We need the compound gear that drives a small servo's output wheel. It turns freely on a fixed steel pin of 1.2 mm. Take its underside as z 0.

An acetal pinion drives it: 11 teeth, module 0.3, 25°, shift 0.55, at 7.8 mm centres, from z -0.4 to 2.95. The reduction there is 41:11. On the opposite side it drives an acetal wheel of 20 teeth, module 0.6, 25°, shift -0.1, at 8.7 mm centres, from z 3.1 to 6.4. That reduction is 20:9.

Underneath, it rests on another gear's 4.1 mm pinion, which turns at a different speed. Above, the housing has a thrust face at z 6.5, and a round snout of 2.4 mm reaches down to z 5.85 around the pin. At stall the output wheel takes 0.216 N·m. With every play taken up, expect about 75 MPa at this gear's tooth roots. The train is greased. Annual quantity: 200,000.

Root stress picks the material. Acetal yields at about 65 MPa, below the 75 MPa expected, while PA6-GF30 reaches about 100. It also gives both acetal mates a different partner. Wear of the acetal by the glass fibres remains to be tested.

The wheel has 41 teeth over a 2.7 mm face. The 9-tooth pinion stands on top of it and ends at z 6.4, level with its mate and 0.1 mm under the thrust face. One moulding holds both, so no joint carries the torque.

The bore is 1.23 mm, for 0.03 mm of play on the pin. At the top it widens to 2.6 mm for 0.75 mm, to let the housing's snout in; 0.8 mm of material is left there under the pinion's roots.

Three pin gates round the axis fill the wheel evenly and keep it round. They sit in wells 0.3 mm deep at 3.4 mm radius, outside the ring that rests on the gear below, so their stubs touch nothing.

The part in build123d (millimetres):

```python
"""Third gear."""

from math import acos, cos, pi, radians, sin, tan
from build123d import *

LEAD_IN = 0.3
DECK_Z = 17.5
PIP_H = 0.2
STAGES = [(0.2, 10, 59), (0.3, 11, 41), (0.3, 11, 41), (0.6, 9, 20)]
FORMS = [(20, 0.45, 1.35, 0.6), (20, 0.45, 1.35, 0.6), (25, 0.55, 1.4, 0.6), (25, 0.1, 1.1, 0.75)]
BACKLASH = [0.055, 0.05, 0.03, 0.03]  # in mm, at each stage of the train; this gear's wheel is in the third, its pinion in the fourth
TIP_ROOMS = [(0.45, 0.35), (0.25, 0.25), (0.25, 0.25), (0.25, 0.25)]  # in modules
ROOT_ROUND = 0.4  # in modules
FACES = [0.8, 1.4, 2.7, 3.3]  # of the wheels
END_PLAY, PASS_GAP = 0.1, 0.4  # up and down, and between the wheels as drawn
THRUST_H = 0.15
FIRST_Z = DECK_Z + THRUST_H + END_PLAY
SECOND_Z = FIRST_Z + FACES[0] + PASS_GAP
THIRD_Z = SECOND_Z + FACES[1] + PASS_GAP
OUTPUT_Z = THIRD_Z + FACES[2] + PASS_GAP
GEAR_TOP_Z = OUTPUT_Z + FACES[3]
GATE_RING, GATE_D, GATE_WELL_D, GATE_SINKS = 3.4, 0.6, 1.4, (0.2, 0.3, 0.3)
SLIDE_D = 1.23
SNOUT_R = 1.2
SNOUT_L = 0.65
SNOUT_GAP = 0.1
BASE = (Align.CENTER, Align.CENTER, Align.MIN)


def level(z):
    return Plane.XY.offset(z)


def teeth(stage, pinion, facing):
    """Involute outline of a stage's pinion or wheel. Toward its mate, at the angle facing, a pinion has a tooth and a wheel a gap."""
    module, count = STAGES[stage][0], STAGES[stage][1 if pinion else 2]
    angle, shift, *addenda = FORMS[stage]
    shift, alpha = (shift if pinion else -shift), radians(angle)
    own, mate = addenda if pinion else addenda[::-1]
    base = module * count / 2 * cos(alpha)
    root, tip = module * (count / 2 - mate - TIP_ROOMS[stage][0 if pinion else 1]), module * (count / 2 + own)
    foot, pitch = max(base, root + ROOT_ROUND * module), 2 * pi / count

    def half(r):
        roll = acos(min(base / r, 1))
        return (pi / 2 + 2 * shift * tan(alpha) - BACKLASH[stage] / module / 2) / count + tan(alpha) - alpha - tan(roll) + roll

    def point(r, angle):
        return r * cos(angle), r * sin(angle)

    flank = [foot + (tip - foot) * (k / 4) ** 1.5 for k in range(5)]
    with BuildLine(mode=Mode.PRIVATE) as tooth:
        for side in (-1, 1):
            Spline(*(point(r, side * half(r)) for r in flank))
        ThreePointArc(point(tip, -half(tip)), point(tip, 0), point(tip, half(tip)))
        ThreePointArc(point(foot, half(foot)), point(root, pitch / 2), point(foot, pitch - half(foot)))
    with BuildSketch() as sketch:
        make_face([edge.rotate(Axis.Z, facing + (k if pinion else k + 0.5) * 360 / count) for k in range(count) for edge in tooth.edges()])
    return sketch.sketch


def lead_in(x, y, z, d, size, up):
    """The cone that chamfers a hole's mouth at height z; up is 1 if the mouth looks up, -1 if it looks down."""
    return Solid.make_cone(d / 2 + size, d / 2 - size / 2, 1.5 * size, Plane((x, y, z), z_dir=(0, 0, -up)))


def gate_wells(stage):
    """The wells under a stage's wheel, each round the stub of a gate."""
    sink = GATE_SINKS[stage]
    with BuildPart() as wells:
        with PolarLocations(GATE_RING, 3):
            Cone(GATE_WELL_D / 2, GATE_WELL_D / 2 - sink / 2, sink, align=BASE)
            with Locations((0, 0, sink - PIP_H)):
                Cylinder(GATE_D / 2, PIP_H, align=BASE, mode=Mode.SUBTRACT)
    return wells.part


top = GEAR_TOP_Z - THIRD_Z
with BuildPart() as gear:
    extrude(teeth(2, False, 0), amount=FACES[2])
    extrude(level(FACES[2]) * teeth(3, True, 180), amount=top - FACES[2])
    Cylinder(SLIDE_D / 2, top, align=BASE, mode=Mode.SUBTRACT)
    add(lead_in(0, 0, 0, SLIDE_D, LEAD_IN, -1), mode=Mode.SUBTRACT)
    # room for the cover's snout
    with Locations((0, 0, top - SNOUT_L - SNOUT_GAP)):
        Cylinder(SNOUT_R + SNOUT_GAP, SNOUT_L + SNOUT_GAP, align=BASE, mode=Mode.SUBTRACT)
    add(gate_wells(2), mode=Mode.SUBTRACT)

result = gear.part
```
